- A glowing surround for the touch screen on a vending kiosk's door.
- Origin: the screen's centre, on the front face of the door's 2 mm steel skin.
- Screen: 429 x 259 mm, standing 13 mm proud of the skin. The surround should protect its edge.
- Fixing: four M4 screws from behind, at x ±225 and y ±100. They pass the monitor's flange and the skin, and reach 8 mm beyond the skin's front.
- Light: a side-bending LED strip, 8 wide and 3 thick, must run all round unseen. Its lead comes through the skin at x 100, y 152.
- No screw heads or joints may show; children touch it.
- Indoors, wiped daily.
- Needed: 300 a year.

The part must pass light, hide its lamps and hold screws without showing them. Opal cast acrylic does all three, and a router cuts everything drawn here from one sheet, all but the front's radii from the back, so no mould is needed for 300 a year.

It is 15 mm thick, which puts its front 2 mm ahead of the screen's face. The opening is 430 x 260 mm, 0.5 mm clear all round, and the outside is 494 x 324 mm with 22 mm corners.

The LED groove is 10 mm wide and 8 mm deep, so 7 mm of opal material spreads the light in front of it. It begins 17 mm from the opening. That leaves an inner land wide enough for the screws, whose holes lie 10 mm from the opening at the sides. The lead's hole opens straight into the groove.

The M4 threads are 11 mm deep for 8 mm of screw, and 4 mm of acrylic still covers them.

Left square, the front's edges would be sharp, both outside and round the opening, and children touch them. Both have a 1 mm radius, routed from the front once the sheet is turned over. It ends 1 mm ahead of the screen's face, so the gap round the screen stays 0.5 mm.

The part in build123d (millimetres):

```python
"""Screen bezel, its back on z = 0 and +z toward the user. x and y are the kiosk's, from its left side and the floor: the screen's centre is at (1010, 1373)."""

import math
from build123d import *

CUT = Mode.SUBTRACT
UP = (0, 0, 1)


def corners(width, height, centre=(0, 0)):
    return [(centre[0] + i * width / 2, centre[1] + j * height / 2) for i in (-1, 1) for j in (-1, 1)]


def facing(point, way):
    """A place whose +z points that way."""
    return Plane(origin=point, z_dir=way).location


def rounded(points):
    """A polygon; a third number rounds that corner."""
    ends = []
    for before, here, after in zip([points[-1], *points], points, [*points[1:], points[0]]):
        p, r = Vector(*here[:2]), here[2] if len(here) > 2 else 0
        a, b = (Vector(*before[:2]) - p).normalized(), (Vector(*after[:2]) - p).normalized()
        half = math.radians(a.get_angle(b)) / 2
        ends.append((p + a * (r / math.tan(half)), p + (a + b).normalized() * (r / math.sin(half) - r), p + b * (r / math.tan(half))) if r else (p,))
    with BuildSketch() as s:
        with BuildLine():
            for this, following in zip(ends, [*ends[1:], ends[0]]):
                if len(this) == 3:
                    ThreePointArc(*this)
                if (this[-1] - following[0]).length > 1e-6:
                    Line(this[-1], following[0])
        make_face()
    return s.sketch


def oblong(x0, x1, y0, y1, r=0):
    return rounded([(x0, y0, r), (x1, y0, r), (x1, y1, r), (x0, y1, r)])


def pane(shape, grow=0):
    """A round-cornered opening (middle, middle, width, height, radius), grown all round."""
    x, y, w, h, r = shape
    return oblong(x - w / 2 - grow, x + w / 2 + grow, y - h / 2 - grow, y + h / 2 + grow, r + grow)


def along_z(sketch, z0, z1, mode=Mode.ADD):
    extrude(Plane.XY.offset(z0) * sketch, z1 - z0, dir=UP, mode=mode)


def rods(d, starts, way, length, mode=Mode.ADD):
    with Locations(*[facing(p, way) for p in starts]):
        Cylinder(d / 2, length, align=(Align.CENTER, Align.CENTER, Align.MIN), mode=mode)


def holes_z(d, points, z0, z1):
    rods(d, [(x, y, z0) for x, y in points], UP, z1 - z0, CUT)


SCREEN, SCREEN_BAND = (1010, 1373, 430, 260, 5), 32
BEZEL_T = 15
GROOVE = 10
GROOVE_DEPTH = 8
TRIM_THREAD = 11
SCREEN_SCREWS = corners(SCREEN[2] + 20, 200, SCREEN[:2])
SCREEN_GROOVE = 17
FRONT_R = 1  # children touch the front's edges

with BuildPart() as p:
    along_z(pane((*SCREEN[:2], SCREEN[2] + 2 * SCREEN_BAND, SCREEN[3] + 2 * SCREEN_BAND, 22)), 0, BEZEL_T)
    along_z(pane(SCREEN), 0, BEZEL_T, CUT)
    along_z(Face(pane(SCREEN, SCREEN_GROOVE + GROOVE).wire(), [pane(SCREEN, SCREEN_GROOVE).wire()]), 0, GROOVE_DEPTH, CUT)
    holes_z(4, SCREEN_SCREWS, 0, TRIM_THREAD)
    fillet(p.faces().sort_by(Axis.Z)[-1].edges(), FRONT_R)  # outside and round the opening, routed from the front

result = p.part
```
